- One of two side arms that hold a tilting pipe camera; 400 a year. One side houses the tilt drive, the other a 60 × 30 mm circuit board, 40 mm behind the tilt axis.
- Datum: tilt axis and the head's middle plane.
- Rear body: flat flank 37.5 from the middle, 66 high, from 66 to 113 behind the axis. M3 threads at 76 and 94, 3 mm dowels at 85, all at ±28.3 height. Between them the flank is open for the motor and the wires, from 73 to 105 behind the axis and 44 high; an O-ring in the flank's own groove runs round the opening.
- Camera trunnion: 12 × 24 × 6 bearing starting 38 from the middle, with a 14 × 22 × 4 seal inboard.
- Camera: 31 from the middle near the axis; beyond 26 mm radius it sweeps out to 41.
- Motor: 16 mm, 85 behind the axis, on a 30 mm round plate that slides 1.5 each way. The belt runs 46.7 to 51.8 from the middle.
- A sealed cover closes the outside.
- 0.7 bar inside; 100 N sideways knock at the axis.

If one shape can serve both sides, 400 of one part replace 200 each of two. So it has both the motor's seat and the board's two bosses, and each side leaves some of them unused. On the board's side the motor slot lets the wires through.

I mill it from 6061-T6. The camera sweeps out to 41 mm, so the long plate begins at 42 and is 9 mm thick. At the back a pad reaches in to the flank at 37.5. Round the axis a 32 mm boss reaches in to 32 mm and holds bearing and seal. Bearing, pocket and motor seat are cut in one set-up, which keeps the belt's axes parallel.

A pocket 34 mm wide leaves a 2.5 mm floor between 16 mm walls. If one cheek takes the whole knock, it bends with 100 × 66 = 6,600 N mm; the walls' 432 mm³ see 15 MPa. An O-ring groove runs round the pocket, and seven threads outside it hold the cover.

The model, in build123d:

```python
"""Cheek. x runs outward from the head's middle plane, +y to the rear; the tilt axis lies at y = -140, z = 0."""

import math
from typing import NamedTuple
from build123d import *

LEFT = (1, 0, 0)
RIGHT = (-1, 0, 0)
BOTH = (1, -1)
PITCH = {2: 0.4, 2.5: 0.45, 3: 0.5, 4: 0.7, 5: 0.8, 6: 1, 8: 1.25}  # ISO 261
CLEAR = {2: 2.4, 2.5: 2.9, 3: 3.4, 4: 4.5, 5: 5.5, 6: 6.6, 8: 9}  # ISO 273
GROOVE = {2: (2.7, 1.5), 1.5: (2.1, 1.15)}  # O-ring cord: width and depth of its groove
BEARINGS = {  # bore, outside, width, outside of the inner ring
    "6002": (15, 32, 9, 20.4), "6804": (20, 32, 7, 23.8), "6901": (12, 24, 6, 15.8),
    "6902": (15, 28, 7, 19.2), "7201": (12, 32, 10, 18)}
LEAD_IN = 0.5
GRIP = 0.02  # off a bearing's seat in aluminium: N7
DOWEL_SLIP = 0.03


class Holes(NamedTuple):
    """Like holes on one side of a piece."""
    kind: str  # drilled, tapped, reamed or bored
    d: float
    depth: float  # of the full diameter, or of the thread
    way: tuple  # the side they are open to
    spots: list  # where they begin
    through: bool = False
    sink: float = 0  # diameter of the 90 degree countersink or lead-in
    seat: tuple = ()  # counterbore: diameter, depth
    pitch: float = 0  # of a fine thread


def clearance(thread, depth, way, spots, seat=()):
    return Holes("drilled", CLEAR[thread], depth, way, spots, through=True, seat=seat)


def fitted(kind, d, depth, way, spots, through=False):
    return Holes(kind, d, depth, way, spots, through, sink=d + (2 * LEAD_IN if d >= 10 else 0.6))


def on_x(x, spots):
    return [(x, y, z) for y, z in spots]


def paired(*spots):
    """Each spot and its mirror image in the first coordinate."""
    return [(side * u, v) for u, v in spots for side in (BOTH if u else (1,))]


def stacked(*spots):
    """Each spot and its mirror image in the second coordinate."""
    return [(u, v) for v, u in paired(*[(v, u) for u, v in spots])]


def polar(r, degrees):
    return r * math.cos(math.radians(degrees)), r * math.sin(math.radians(degrees))


def ring_of(pcd, count, start=0):
    return [polar(pcd / 2, start + 360 * k / count) for k in range(count)]


class Motor(NamedTuple):
    """A planetary gear motor as sold."""
    d: float
    length: float
    boss: tuple  # diameter, height
    shaft: tuple  # diameter, length, over the flat
    thread: tuple  # diameter, depth
    spots: list
    key: tuple = ()  # in place of the flat: width, middle, length


HEAD_MOTOR = Motor(16, 42, (6, 1.5), (3, 14, 2.5), (2, 3.5), ring_of(12, 2))
BARREL_Y = (-74, -21)
BARREL_FLAT_X = 37.5
COLLAR_Y = -27
TILT_Y = -140
CHEEK_X, CHEEK_Z, CHEEK_R, CHEEK_BOSS, CHEEK_POCKET_X = (42, 51), 33, 41, (32, 32), 44.5  # boss: diameter, x of its end
CHEEK_POCKET = (TILT_Y - 17, -38, -17, 17, 17)
CHEEK_SEAL = (TILT_Y - 20, -35, -20, 20, 20)
CHEEK_SCREWS, CHEEK_DOWELS = stacked((-46, 28.3), (-64, 28.3)), stacked((-55, 28.3))
HEAD_BOARD_Y = -100
HEAD_BOARD_HOLES = [(-16, 0), (20, 0)]
HEAD_BOARD_BOSS = (6, 4)
HEAD_BOARD_X = CHEEK_POCKET_X + HEAD_BOARD_BOSS[1]
SHELL_SCREWS, SHELL_TIP_SCREW = stacked((-37, 25.5), (-94, 25.5), (-152, 25.5)), (-174, 0)
BELT_PITCH = 3
BELT_TEETH = 78
PULLEY_TEETH = (30, 12)
PULLEY_R = [teeth * BELT_PITCH / (2 * math.pi) for teeth in PULLEY_TEETH]
BELT_FREE = (BELT_TEETH * BELT_PITCH - math.pi * sum(PULLEY_R)) / 4
BELT_CENTRES = BELT_FREE + math.sqrt(BELT_FREE**2 - (PULLEY_R[0] - PULLEY_R[1]) ** 2 / 2)
TILT_MOTOR_Y = TILT_Y + BELT_CENTRES
TILT_PLATE_D = 30
TILT_PLATE_SCREWS = stacked((0, 11.3))
BELT_TRAVEL = 1.5
TILT_SEAL = (14, 22, 4)
TILT_BEARING_X = 38
CHEEK_HOLES = {
    "bearing seat": fitted("bored", BEARINGS["6901"][1] - GRIP, CHEEK_POCKET_X - TILT_BEARING_X, LEFT, [(CHEEK_POCKET_X, TILT_Y, 0)]),
    "seal seat": Holes("bored", TILT_SEAL[1], CHEEK_POCKET_X - CHEEK_BOSS[1] - 1, LEFT, [(CHEEK_POCKET_X, TILT_Y, 0)]),
    "lip": Holes("drilled", 15, CHEEK_POCKET_X - CHEEK_BOSS[1], LEFT, [(CHEEK_POCKET_X, TILT_Y, 0)], through=True),
    "plate screws": Holes("tapped", 2.5, CHEEK_X[0] - BARREL_FLAT_X, LEFT, on_x(CHEEK_X[0], [(TILT_MOTOR_Y + y, z) for y, z in TILT_PLATE_SCREWS]), through=True),
    "board screws": Holes("tapped", 2.5, 4.1, LEFT, on_x(HEAD_BOARD_X, [(HEAD_BOARD_Y + y, z) for y, z in HEAD_BOARD_HOLES])),
    "screws": clearance(3, CHEEK_X[1] - BARREL_FLAT_X, LEFT, on_x(CHEEK_X[1], CHEEK_SCREWS), seat=(6, 4)),
    "shell screws": Holes("tapped", 2.5, 6, LEFT, on_x(CHEEK_X[1], SHELL_SCREWS + [SHELL_TIP_SCREW])),
    "dowels": fitted("reamed", 3 + DOWEL_SLIP, 3.5, RIGHT, on_x(BARREL_FLAT_X, CHEEK_DOWELS))}


def beside(x):
    """The plane at x, drawn in (y, z); it faces left."""
    return Plane.YZ.offset(x)


def facing(spot, way):
    return Location(Plane(origin=spot, z_dir=way))


def corners(profile):
    """The points of a half section (r, z); a third number chamfers that corner."""
    points = []
    for k, (r, z, *size) in enumerate(profile):
        if not size:
            points.append((r, z))
            continue
        for other in (profile[k - 1], profile[(k + 1) % len(profile)]):
            share = size[0] / math.dist((r, z), other[:2])
            points.append((r + share * (other[0] - r), z + share * (other[1] - z)))
    return points


def half_section(profile, plane=Plane.XZ):
    with BuildSketch(plane) as section:
        Polygon(*corners(profile), align=None)
    return section.sketch


def rounded(u0, u1, v0, v1, radius):
    """A rectangle with round corners, or a slot."""
    with BuildSketch() as shape:
        with Locations(((u0 + u1) / 2, (v0 + v1) / 2)):
            if 2 * radius < v1 - v0:
                RectangleRounded(u1 - u0, v1 - v0, radius)
            else:
                SlotOverall(u1 - u0, v1 - v0)
    return shape.sketch


def disc(d, spot=(0, 0)):
    with BuildSketch() as shape:
        with Locations(spot):
            Circle(d / 2)
    return shape.sketch


def cut_groove(plane, outline, cord, inward):
    """An O-ring's groove, its middle on the outline; inward is the side of the plane that is metal."""
    width, depth = GROOVE[cord]
    wire = outline.wire()
    band = Face(wire.offset_2d(width / 2), [wire.offset_2d(-width / 2)])
    extrude(plane * band, amount=depth, dir=plane.z_dir * inward, mode=Mode.SUBTRACT)


def hole_section(holes):
    r, depth = holes.d / 2, holes.depth
    if holes.seat:
        mouth = [(holes.seat[0] / 2, 0), (holes.seat[0] / 2, -holes.seat[1]), (r, -holes.seat[1])]
    else:
        mouth = [(holes.sink / 2, 0), (r, r - holes.sink / 2)] if holes.sink else [(r, 0)]
    if holes.through or holes.kind == "bored":
        return [(0, 0), *mouth, (r, -depth), (0, -depth)]
    d, deep = pilot_drill(holes)
    floor = [(r, -depth), (d / 2, -depth)] if deep > depth else []
    return [(0, 0), *mouth, *floor, (d / 2, -deep), (0, -deep - 0.3 * d)]


def pilot_drill(holes):
    """Diameter and full depth of the drill that makes, or goes ahead of, these holes."""
    if holes.kind == "tapped":
        pitch = holes.pitch or PITCH[holes.d]
        return holes.d - pitch, holes.depth + 1.8 * pitch
    if holes.kind == "reamed":
        return round(holes.d, 1) - (0.2 if holes.d <= 13 else 0.25), holes.depth + 0.7
    return holes.d, holes.depth


def drill(table):
    for holes in table.values():
        cutter = Solid.revolve(half_section(hole_section(holes)).face(), 360, Axis.Z)
        with Locations(*[facing(spot, holes.way) for spot in holes.spots]):
            add(cutter, mode=Mode.SUBTRACT)


def cheek_outline(half, radius, back):
    with BuildSketch() as outline:
        tip = TILT_Y - math.sqrt(radius**2 - half**2)
        with BuildLine():
            FilletPolyline((tip, half), (back, half), (back, -half), (tip, -half), radius=2)
            ThreePointArc((tip, -half), (TILT_Y - radius, 0), (tip, half))
        make_face()
    return outline.sketch


def motor_slot(width):
    half = width / 2
    return rounded(TILT_MOTOR_Y - BELT_TRAVEL - half, TILT_MOTOR_Y + BELT_TRAVEL + half, -half, half, half)


holes = CHEEK_HOLES

with BuildPart() as cheek:
    extrude(beside(BARREL_FLAT_X) * cheek_outline(CHEEK_Z, CHEEK_R, COLLAR_Y - 0.2), amount=CHEEK_X[1] - BARREL_FLAT_X)
    with Locations((CHEEK_X[0], BARREL_Y[0], 0)):  # the camera swings clear ahead of the pad
        Box(CHEEK_R, 4 * CHEEK_R, 4 * CHEEK_R, align=(Align.MAX, Align.MAX, Align.CENTER), mode=Mode.SUBTRACT)
    extrude(beside(CHEEK_BOSS[1]) * disc(CHEEK_BOSS[0], (TILT_Y, 0)), amount=CHEEK_X[0] - CHEEK_BOSS[1])
    extrude(beside(CHEEK_POCKET_X) * rounded(*CHEEK_POCKET), amount=CHEEK_X[1] - CHEEK_POCKET_X, mode=Mode.SUBTRACT)
    extrude(beside(CHEEK_X[0]) * motor_slot(TILT_PLATE_D + 0.4), amount=CHEEK_POCKET_X - CHEEK_X[0], mode=Mode.SUBTRACT)
    extrude(beside(BARREL_FLAT_X) * motor_slot(HEAD_MOTOR.d + 0.5), amount=CHEEK_X[0] - BARREL_FLAT_X, mode=Mode.SUBTRACT)  # on the board's side, the wires' plugs pass here
    for y, z in HEAD_BOARD_HOLES:
        extrude(beside(CHEEK_POCKET_X) * disc(HEAD_BOARD_BOSS[0], (HEAD_BOARD_Y + y, z)), amount=HEAD_BOARD_BOSS[1])
    cut_groove(beside(CHEEK_X[1]), rounded(*CHEEK_SEAL), 1.5, -1)
    drill(holes)

result = cheek.part
```
